- Clear window for a navigation lamp in the round end of a drone's arm.
- Two per aircraft, 100,000 a year.
- Datum: the round end's axis, at the joint where an upper half closes over it; down is negative.
- Wall to sit in: inner radius 9.4 mm, outer 10.5 mm. It has a notch 11.0 mm wide, open at the top, with its bottom at -2.9 mm.
- Lamp: 3 mm LED pointing outward, its tip 8.16 mm from the axis.
- The lens must stay in place without tools or glue once the upper half is on, and survive knocks from outside.
- Outdoor light, dry, 5 to 40 °C.

I let the lens hold itself. Seen from above it is an H: a neck 10.8 mm wide fills the notch, and a flange inside and one outside, each up to 13.4 mm wide, grip the wall between them. The groove is 1.27 mm at the top and 1.37 mm at the bottom for a 1.1 mm wall, so it slides down by hand. The upper half then closes over it, with the lens 2.84 mm high in a space of 2.9 mm.

The flanges overlap the notch by at least 0.6 mm on each side, so a knock can't push the lens in, nor can it drop out.

Polycarbonate is clear and tough enough for an exposed corner. The H has no undercut along its height, so a plain two-part mould can make it. Its upright faces have 1° of draft: without it they would drag on the steel and scuff, and the light passes through two of them. The outline has its full size at the top and is 0.05 mm smaller all round at the bottom, so the gaps to wall, notch and lamp only grow on the way down.

At the top the inner face is at 8.28 mm, just 0.12 mm farther out than the lamp's tip, and the outer face stands 0.95 mm proud of the wall, so the light is seen from the side too.

CAD program (build123d, mm):

```python
"""Lens. Its origin is on the round end's axis, at the joint with the upper half; x points outward and z up. It slides down over the round end's wall."""

import math
from build123d import *

KEEP = Mode.INTERSECT
ROOT_H = 4
COVER_WALL = 1.1
POD_R = 10.5
LENS_W = 12.6
LENS_NECK = 10.8
LENS_OUT = 0.9
DRAFT = 1.0  # degrees


def plan(points, r=0):
    with BuildSketch() as sketch:
        with BuildLine():
            Polyline(*points, close=True)
        make_face()
        if r:
            fillet(sketch.vertices(), r)
    return sketch.sketch


def oblong(x0, x1, y0, y1, r=0):
    return plan([(x0, y0), (x1, y0), (x1, y1), (x0, y1)], r)


def centred(w, h, r=0, x=0, y=0):
    return oblong(x - w / 2, x + w / 2, y - h / 2, y + h / 2, r)


def polar(r, angle, aside=0, centre=(0, 0)):
    c, s = math.cos(math.radians(angle)), math.sin(math.radians(angle))
    return centre[0] + r * c - aside * s, centre[1] + r * s + aside * c


def sector(centre, r0, r1, a0, a1):
    with BuildSketch() as sketch:
        with BuildLine():
            arcs = [ThreePointArc(*(polar(r, a, 0, centre) for a in (a0, (a0 + a1) / 2, a1))) for r in (r0, r1)]
            for end in (0, 1):
                Line(arcs[0] @ end, arcs[1] @ end)
        make_face()
    return sketch.sketch


angle = lambda w, r: math.degrees(math.asin(w / 2 / r))
inner, outer, low = POD_R - COVER_WALL - 0.12, POD_R + 0.05, COVER_WALL - ROOT_H + 0.03
with BuildPart() as lens:
    with BuildSketch(Plane.XY.offset(low)):
        add(sector((0, 0), inner - 1, outer + LENS_OUT, -45, 45))
        add(centred(30, LENS_NECK), mode=KEEP)
        add(sector((0, 0), outer, outer + LENS_OUT, -angle(LENS_W + 0.8, outer + LENS_OUT), angle(LENS_W + 0.8, outer + LENS_OUT)))
        add(sector((0, 0), inner - 1, inner, -angle(LENS_W + 0.8, inner), angle(LENS_W + 0.8, inner)))
    extrude(amount=-low - 0.03)
    # full size at the top, smaller toward the bottom, so that the upright faces leave the mould without scuffs
    draft(lens.faces().filter_by(Plane.XY, reverse=True), Plane((0, 0, -0.03), z_dir=(0, 0, -1)), DRAFT)

result = lens.part
```
